An instrument housing, 156 mm across and about 15 kg, lies through a 20 mm plastic frame in an underwater vehicle. Two of these pieces, on opposite sides, must stop its end from sliding or turning. The frame's face is the datum, and radii are from the housing's axis. The housing's end face stands 14 mm proud of the frame, with an M5 screw at 72.5 mm radius, one of those that hold its end cap. The frame has an M6 thread at 92 mm. Stood on end and jerked at twice its weight, the housing puts 150 N on each piece. Sea water, next to anodised aluminium. Eight a year.

The two threads lie 19.5 mm apart at different heights, so the piece is a step: a foot on the frame, and a tongue that goes under the cap's own screw. The housing then needs no extra hole.

I mill it from 6061 and anodise it, since the same metal as its neighbour sets up little corrosion. The foot is 22 mm long and begins 2 mm outside the housing's rim. The tongue is 20 mm wide and 5 mm thick. At its root, 7.5 mm from the screw, 150 N gives 150 × 7.5 / 83 = 14 MPa. Holes of 5.5 and 6.6 mm leave a little room to line up both threads.

The part in CadQuery (millimetres):

```python
"""Payload lug."""

import cadquery as cq

TUBE_D = 156
CAP_PCD = 145
PAYLOAD_PROUD = 14
PAYLOAD_LUG, PAYLOAD_LUG_R, LUG_TONGUE = (38, 20), 92, 5
CLEARANCE = {3: 3.4, 4: 4.5, 5: 5.5, 6: 6.6, 8: 9, 10: 11}

PAYLOAD_LUG_SCREWS = [(r, 0) for r in (CAP_PCD / 2, PAYLOAD_LUG_R)]  # into the tube, and into the frame


def make_payload_lug():
    """Its foot stands on the frame, and its tongue lies under one of the cap's screws."""
    (length, width), end = PAYLOAD_LUG, PAYLOAD_LUG_R + PAYLOAD_LUG[1] / 2
    under_tongue = cq.Workplane("XY").box(
        TUBE_D + 4, 2 * width, PAYLOAD_PROUD, centered=(True, True, False)
    )
    return (
        cq.Workplane("XY")
        .center(end - length / 2, 0)
        .rect(length, width)
        .extrude(PAYLOAD_PROUD + LUG_TONGUE)
        .edges("|Z")
        .fillet(3)
        .cut(under_tongue)
        .faces(">Z")
        .workplane(origin=(0, 0, 0))
        .pushPoints(PAYLOAD_LUG_SCREWS[:1])
        .hole(CLEARANCE[5])
        .faces(">Z")
        .workplane(origin=(0, 0, 0))
        .pushPoints(PAYLOAD_LUG_SCREWS[1:])
        .hole(CLEARANCE[6])
    )


result = make_payload_lug()
```
